This piece is one upright wall of the stand under a tabletop ball machine, whose body tilts beside it. Positions are forward from its rear edge and up from the table, in mm.

- Body pivot, M3 screw: (120.7, 114.2).
- Clamp bar, M3 screw: (10.6, 84.7). The bar stands 48 inward and takes 7 N across its far end.
- Two 3 mm cross plates, centred 3.5 and 126.5 forward. Each has two 9 mm tabs, at heights 27.5 and 62 behind, 45 and 79.5 in front, with an M3 screw midway.
- A foot bar on each end edge, 130 apart. Its M3 screw enters the edge at height 16.5 and reaches 11 deep.
- A screw head of 5.6 diameter on the body circles the pivot at radius 8.9, above and ahead of it, and must not strike this wall.
- Pivot load 8 N.
- On show indoors.
- 2,000 a year.

Everything this plate carries is a hole, a slot or an edge, so it is a flat profile: 3 mm acrylic, laser-cut, which leaves clean edges and needs no mould. The pivot's 8 N on a 3 mm screw in 3 mm sheet is only 0.9 MPa. The clamp bar asks far more: its 7 N at 48 mm bends the sheet with 0.34 N m. Over a strip 21 mm wide, less the 3.2 mm hole, that is about 12 MPa. Acrylic breaks at some 70, but for a load that stays on, 5 to 10 is the usual limit against crazing. So 3 mm sheet, as drawn, is too thin here. Both walls of the stand should be 4 mm, thickened outward, which brings this to 7 MPa; the screws are still long enough, and the foot bars' grooves and holes must follow. A first stand should then be left clamped under full load, and the sheet round this hole watched for crazes, before the series is cut.

The lower edge stops 1 mm above the table, so the feet carry the machine. The upper edge rises at 15 degrees, from 87 mm behind to 118 in front, following the line through the pivot and clamp holes. The front upper corner has a 9.5 mm radius so that the body's screw head can pass. That leaves 2.7 mm of sheet above the pivot hole, the thinnest place there.

The cross plates' tabs get slots of 9.2 x 3.2, because the sheet varies by 0.15. For the feet, a T-shaped slot in each end edge holds an M3 nut 6.5 mm in. The end of each screw way is round, so it starts no crack.

The model, in FreeCAD:

```python
"""Near cheek."""

import math

import FreeCAD as App
import Part
from FreeCAD import Vector

SHEET = 3  # extruded acrylic to ISO 7823-2: 2.85 to 3.15
PLAY = 0.2  # tabs in slots
M3_HOLE = 3.2
NUT_SLOT_W, NUT_SLOT_H = 5.7, 2.6  # ISO 4032 M3
NUT_TO_TIP, NUT_SEAT = 4.5, 3.5  # from a captive nut's seat to its screw's tip, and the least from the plate's edge
TILT = 15
BODY_AT = (-39.5, 0, 76.5)
PIVOT_X = 164.5
PIVOT_Z = -5
CLAMP_R = 114  # from the pivot to the clamp
PEDESTAL_L, PEDESTAL_Z = 130, 1
BRACE_H = 44.5
BRACES = [(3.5, 22.5), (PEDESTAL_L - 3.5, 40)]  # start of the middle line, which runs up
BRACE_TABS = [(5, 9), (BRACE_H - 5, 9)]  # (place, width) along it
BRACE_SCREWS = [BRACE_H / 2]
LEG_Z = 16.5
LEG_REACH = 11


def nut_seat(reach):
    return max(reach - NUT_TO_TIP, NUT_SEAT)


def beside(x, z):
    """A point of the body as it lies on the pedestal's cheek."""
    p = BODY.multVec(Vector(x, 0, z))
    return round(p.x, 3), round(p.z, 3)


BODY = App.Placement(Vector(*BODY_AT), App.Rotation(Vector(0, 1, 0), -TILT))
CLAMP_X = PIVOT_X - CLAMP_R


def hole(x, y, diameter=M3_HOLE):
    return Part.makeCylinder(diameter / 2, SHEET, Vector(x, y, 0))


def t_slot(reach):
    """Way for an M3 screw and seat for its nut, from an edge at the origin toward -y. Its round end starts no crack."""
    r = M3_HOLE / 2
    w = NUT_SLOT_W / 2
    seat = -nut_seat(reach)
    back = seat - NUT_SLOT_H
    tip = -reach - 1.3
    points = [
        (r, tip + r), (r, back), (w, back), (w, seat), (r, seat), (r, 1),
        (-r, 1), (-r, seat), (-w, seat), (-w, back), (-r, back), (-r, tip + r),
    ]
    sides = Part.makePolygon([Vector(x, y, 0) for x, y in points])
    end = Part.Arc(Vector(-r, tip + r, 0), Vector(0, tip, 0), Vector(r, tip + r, 0)).toShape()
    return Part.Face(Part.Wire(sides.Edges + [end])).extrude(Vector(0, 0, SHEET))


def mortises(braces):
    """The slots and screw holes that these cross plates need in a side."""
    cuts = []
    thick = SHEET + PLAY
    for x, z in braces:
        for place, width in BRACE_TABS:
            long = width + PLAY
            cuts.append(Part.makeBox(thick, long, SHEET, Vector(x - thick / 2, z + place - long / 2, 0)))
        for place in BRACE_SCREWS:
            cuts.append(hole(x, z + place))
    return cuts


def top(x):
    x0, z0 = beside(0, -0.5)
    return x, z0 + (x - x0) * math.tan(math.radians(TILT))


def upright_edges(shape):
    return [e for e in shape.Edges if abs(e.CenterOfMass.z - SHEET / 2) < 0.1]


corners = [(0, PEDESTAL_Z), (PEDESTAL_L, PEDESTAL_Z), top(PEDESTAL_L), top(0)]
outline = Part.makePolygon([Vector(x, y, 0) for x, y in corners + corners[:1]])
cheek = Part.Face(outline).extrude(Vector(0, 0, SHEET))

highest = max(upright_edges(cheek), key=lambda e: e.CenterOfMass.y)
cheek = cheek.makeFillet(9.5, [highest])  # the body's screw head passes round it
cheek = cheek.makeFillet(2.5, [
    e for e in upright_edges(cheek)
    if e.CenterOfMass.x < 0.1 or e.CenterOfMass.y < PEDESTAL_Z + 0.1
])

cuts = mortises(BRACES)
for x, angle in ((0, 90), (PEDESTAL_L, -90)):
    place = App.Placement(Vector(x, LEG_Z, 0), App.Rotation(Vector(0, 0, 1), angle))
    cuts.append(t_slot(LEG_REACH).transformed(place.toMatrix()))
cuts.append(hole(*beside(PIVOT_X, PIVOT_Z)))
cuts.append(hole(*beside(CLAMP_X, PIVOT_Z)))

result = cheek.cut(cuts)
Part.show(result)
```
